This wheel is the output of a solar tracker's slew drive: it turns round a fixed post and carries the panel frame (30 kN along the axis, either way) on six M10 screws on a 100 mm circle, at z = 37 from the worm's plane. A single-start, right-hand hourglass worm (module 2, 25° flanks, lead angle 3.2° at the throat, seven teeth in mesh) drives it at 62:1 from an axis 80 mm away, with at most 0.25° of play and 32 kN of static tooth force at the pitch circle; the wheel slides into mesh along its axis, through a 128 mm bore. It holds a 75 mm bearing cup with its back at z = 0, a 95 mm cup with its back at z = -9 and an 80 x 8 mm seal from z = 28 to 36, clears a 60 mm post, and gives a 115 mm track to a seal at z = 23.5 to 35.5; 3,000 are made a year.

One 42CrMo4 forging makes gear, hub and flange, so no joint between them carries the storm torque. It is turned and hobbed, its teeth are induction hardened, and its seats are ground.

The teeth are cylindrical, because a hollowed rim could not slide past the worm. Their addendum is 1.5 mm, which gives 127.1 mm over the tips; a full 2 mm would give 128.1 mm and stick in the 128 mm bore. The 115 mm flange and 112 mm hub both lie below the 119.1 mm root circle, so the hob runs out freely. The helix is 2.7°, a little under the worm's lead angle at the throat, because that angle falls toward the worm's ends. Teeth thinned by 0.15 mm give 0.14° of play.

Inside, a rib between the cup seats takes thrust both ways. Undercuts at its foot let the grinding wheel run out. The M10 threads leave 2.5 mm of wall to the seal track, and they are blind, so grease can't leave through them.

The part in CadQuery (millimetres):

```python
"""Worm wheel."""

from math import acos, cos, degrees, pi, radians, sin, tan
import cadquery as cq

MODULE = 2
TEETH = 62
PRESSURE_ANGLE = 25
BACKLASH = 0.15
HELIX = 2.7  # of the wheel: the thread's lead angle is 3.2 at the throat and less toward its ends
ADDENDUM, DEDENDUM = 0.75 * MODULE, 1.25 * MODULE  # stub teeth, which pass the outer seal's shoulder
PITCH_D = MODULE * TEETH / cos(radians(HELIX))
WHEEL_LEAD = pi * PITCH_D / tan(radians(HELIX))
MAIN_OD, MAIN_T = 75, 20
REAR_OD, REAR_T = 95, 23
SEAT_CORNER = 0.6
CAGE_ROOM = 4
CUP_TIGHT = 0.04
CUP_SEAT_D = MAIN_OD - CUP_TIGHT
REAR_SEAT_D = REAR_OD - CUP_TIGHT
RETAINER_SHIM_T = 1
EDGE = 1
LEAD_IN = 1
LIP_LEAD = 1.5
LEAD_IN_ANGLE = 30
LEAD_IN_R, LIP_LEAD_R = (length * tan(radians(LEAD_IN_ANGLE)) for length in (LEAD_IN, LIP_LEAD))
MOUNT_PCD, MOUNT_N, MOUNT_START, MOUNT_M, MOUNT_DEPTH = 100, 6, 90, 10, 15
PITCH = {5: 0.8, 6: 1, 8: 1.25, 10: 1.5}
DRILL_ANGLE = 140
COLLAR_Z = -32
FLANGE_D, FLANGE_Z = 115, 37
FACE_WIDTH, HUB_D, HUB_Z, RIB_D, REAR_RIB_D, WHEEL_CORNER = 24, 112, -28, 67, 86, 1.5
UNDERCUT_W, UNDERCUT_DEPTH = 2.5, 0.3  # run-out for grinding the cup seats, DIN 509 E
RETAINER_D = 55
RETAINER_Z = 36
RETAINER_T = 15
POST_Z = RETAINER_Z - RETAINER_T  # the retainer is screwed down hard on the post, whichever shim lies between its rim and the cone
CONE_Z = POST_Z - RETAINER_SHIM_T
RIB_FRONT, RIB_BACK = CONE_Z - MAIN_T, COLLAR_Z + REAR_T
INNER_SEAL = (RETAINER_D, 80, 8)
INNER_SEAL_Z = RETAINER_Z - INNER_SEAL[2]


def turned(outline):
    """Revolves corners (radius, z) about the z axis; a third number rounds that corner."""
    points = [corner[:2] for corner in outline]
    section = cq.Sketch().polygon(points + points[:1])
    for r, z, radius in (corner for corner in outline if len(corner) == 3):
        section.vertices(cq.selectors.NearestToPointSelector((r, z, 0))).fillet(radius).reset()
    return cq.Workplane("XZ").placeSketch(section).revolve(360, (0, 0, 0), (0, 1, 0))


def drill_point(d):
    return d / 2 / tan(radians(DRILL_ANGLE / 2))


def drilled(m, depth):
    """Depth of the tap drill's full diameter under a blind thread."""
    return depth + 2.5 * PITCH[m]


def tapped_hole(m, depth):
    """A blind thread below z = 0, with the tap drill's end under it."""
    d, end = m - PITCH[m], drilled(m, depth)
    return turned([(0, 0), (m / 2, 0), (m / 2, -depth), (d / 2, -depth), (d / 2, -end), (0, -end - drill_point(d))])


def half_tooth(r):
    """Half the angle that a tooth without backlash takes up at radius r of the wheel."""
    at_pitch = radians(PRESSURE_ANGLE)
    at_r = acos(PITCH_D / 2 * cos(at_pitch) / r)
    return 90 / TEETH + degrees(tan(at_pitch) - at_pitch - tan(at_r) + at_r)


def tooth_gap():
    """One involute gap of the wheel, across the x axis."""
    flank = []
    for r in (PITCH_D / 2 - DEDENDUM, PITCH_D / 2, PITCH_D / 2 + DEDENDUM):
        angle = radians(180 / TEETH - half_tooth(r)) + BACKLASH / PITCH_D
        flank.append((r * cos(angle), r * sin(angle)))
    root, middle, top = flank
    return (
        cq.Workplane("XY")
        .moveTo(*root)
        .threePointArc(middle, top)
        .lineTo(top[0], -top[1])
        .threePointArc((middle[0], -middle[1]), (root[0], -root[1]))
        .close()
    )


def undercut(r, z, side):
    """Corners from a bore of radius r to its shoulder at z; the bore lies on that side of the shoulder."""
    return [(r, z + side * UNDERCUT_W), (r + UNDERCUT_DEPTH, z + side * UNDERCUT_W / 2), (r + UNDERCUT_DEPTH, z, SEAT_CORNER)]


tip, flange, hub, w = PITCH_D / 2 + ADDENDUM, FLANGE_D / 2, HUB_D / 2, FACE_WIDTH / 2
seal, front, rear = INNER_SEAL[1] / 2, CUP_SEAT_D / 2, REAR_SEAT_D / 2
twist = 360 * FACE_WIDTH / WHEEL_LEAD

# Output flange, gear rim and hub; inside, two cup seats with a rib between them, and the inner seal's seat
wheel = turned([
    (seal + LEAD_IN_R, FLANGE_Z), (flange - LIP_LEAD_R, FLANGE_Z), (flange, FLANGE_Z - LIP_LEAD), (flange, w, WHEEL_CORNER),
    (tip - EDGE, w), (tip, w - EDGE), (tip, EDGE - w), (tip - EDGE, -w),
    (hub, -w, WHEEL_CORNER), (hub, HUB_Z + EDGE), (hub - EDGE, HUB_Z), (rear + LEAD_IN_R, HUB_Z), (rear, HUB_Z + LEAD_IN),
    *undercut(rear, RIB_BACK, -1),
    (REAR_RIB_D / 2, RIB_BACK), (REAR_RIB_D / 2, RIB_BACK + CAGE_ROOM, WHEEL_CORNER), (RIB_D / 2, RIB_BACK + CAGE_ROOM), (RIB_D / 2, RIB_FRONT),
    *undercut(front, RIB_FRONT, 1)[::-1],
    (front, INNER_SEAL_Z - LEAD_IN), (front + LEAD_IN_R, INNER_SEAL_Z), (seal, INNER_SEAL_Z, SEAT_CORNER), (seal, FLANGE_Z - LEAD_IN),
])

# Helical teeth
gap = tooth_gap().twistExtrude(FACE_WIDTH, twist).val()
gaps = (
    cq.Workplane("XY", origin=(0, 0, -w))
    .polarArray(0, (360 / TEETH - twist) / 2, 360, TEETH)
    .eachpoint(lambda loc: gap.moved(loc), True)
)
wheel = wheel.cut(gaps)

# Six M10 on PCD 100 for the panel frame
hole = tapped_hole(MOUNT_M, MOUNT_DEPTH).val()
holes = (
    cq.Workplane("XY", origin=(0, 0, FLANGE_Z))
    .polarArray(MOUNT_PCD / 2, MOUNT_START, 360, MOUNT_N)
    .eachpoint(lambda loc: hole.moved(loc), True)
)
result = wheel.cut(holes)
```
